Five power devices on the mains side of a server supply shed 40 W into this part, which stands on a circuit board in an air stream along x. Positions in mm: x from the case's front, z from the board's top, depth behind the devices' backs.
- Device centres x 31, 51.5, 66, 77.5 and 89; M3 screws at z 18, 25, 15.5, 15.5 and 15.5; losses 16, 12, 4, 4 and 4 W. The devices are insulated inside.
- Solder pads reach close to the devices' backs.
- Three 2 mm solder pins hold it to the board: x 21.5, 42 and 83, depth 3.75.
- It is live at 340 V: nothing ahead of x 19. A transformer begins at x 101. Nearer still, an earthed screw holds the board: its 6 mm washer lies on the board at x 98 to 104, depth 0 to 6.
- Insulating film at depth 8 and at z 66.
- Capacitors and a choke stand in front of the devices; clear air begins about z 38.
- Air at 35 °C, about 5.8 l/s through the whole case (100 W at a rise of 15 K); 200,000 a year.

All features that matter to the air run along x, so one extruded section does it: aluminium 6063, sawn to 76 mm, then drilled and tapped.

A 6 mm spine stands behind the devices. It has room for twelve turns of M3 thread and carries the heat up to where the air is free. There, from z 38.5, eight fins reach 17 mm out over the capacitors. They are 1.2 mm thick at 3.5 mm pitch, and their faces alone add 8 x 2 x 17 x 76 = 20,700 mm². I estimate about 60 K over the incoming air, to be tested.

The top is at z 64.2 and the spine's back at depth 6, so both stay about 2 mm from the film. The length runs from x 19 to 95, which leaves 3 mm to the earthed screw's washer; it must not grow that way.

At the foot the device side is cut back 1.5 mm over a height of 2.5, which keeps live metal off the solder pads. The remaining 4.5 mm takes the three pins, in holes 7 mm deep.

The part in CadQuery (millimetres):

```python
"""PFC heat sink.

x runs from the case's vented front and z from the board's top.
y runs from the spine's back toward the devices, whose backs are at y = 6: depth = 6 - y.
"""

import cadquery as cq

LIVE_X = 19  # nothing live lies nearer to the vents' face: a test pin 15 long, and 4 of air
M3 = 3
PITCH = 2.54
SINK_X = (LIVE_X, 95)
SPINE = 6
SINK_FOOT = 4.5
REBATE_H = 2.5
FINS, FIN_T, FIN_L, FIN_PITCH, FIN_Z = 8, 1.2, 17, 3.5, 38.5  # the fins stand in the clear air above capacitors and choke
SINK_PIN_X, SINK_PIN_D, SINK_PIN_DEPTH = (21.5, 42, 83), 2, 6
GBU = {"w": 22, "t": 3.5, "tab": 3.5, "screw_z": 18, "hole": 1.6, "leads": [(2 * PITCH * i, 2.3) for i in (-1.5, -0.5, 0.5, 1.5)]}
TO3PF = {"w": 15.5, "t": 5.5, "tab": 3, "screw_z": 25, "hole": 1.5, "leads": [(5.45 * i, 3.3) for i in (-1, 0, 1)]}
TO220F = {"w": 10.2, "t": 4.5, "tab": 3, "screw_z": 15.5, "hole": 1.1, "leads": [(-PITCH, 2.8), (0, 6.8), (PITCH, 2.8)]}
TO220F_2 = {**TO220F, "leads": TO220F["leads"][::2]}
DEVICES = {"D1": (31, GBU), "Q1": (51.5, TO3PF), "D2": (66, TO220F_2), "Q2": (77.5, TO220F), "Q3": (89, TO220F)}


def sink_section():
    """The corners of the section, as (y, z)."""
    # the rebate keeps the foot clear of the devices' pads
    points = [(0, 0), (SINK_FOOT, 0), (SINK_FOOT, REBATE_H), (SPINE, REBATE_H)]
    for i in range(FINS):
        z = FIN_Z + i * FIN_PITCH
        points += [(SPINE, z), (SPINE + FIN_L, z), (SPINE + FIN_L, z + FIN_T)]
        if i < FINS - 1:
            points.append((SPINE, z + FIN_T))
    points.append((0, FIN_Z + FIN_T + FIN_PITCH * (FINS - 1)))
    return points


sink = (
    cq.Workplane("YZ")
    .workplane(offset=SINK_X[0])
    .polyline(sink_section())
    .close()
    .extrude(SINK_X[1] - SINK_X[0])
    .edges("|X")
    .fillet(0.5)
)

screw_holes = (
    cq.Workplane("XZ")
    .pushPoints([(x, package["screw_z"]) for x, package in DEVICES.values()])
    .circle(M3 / 2)
    .extrude(-SPINE)
)
pin_holes = (
    cq.Workplane("XY")
    .pushPoints([(x, SINK_FOOT / 2) for x in SINK_PIN_X])
    .circle(SINK_PIN_D / 2)
    .extrude(SINK_PIN_DEPTH + 1)
)

result = sink.cut(screw_holes).cut(pin_holes)
```
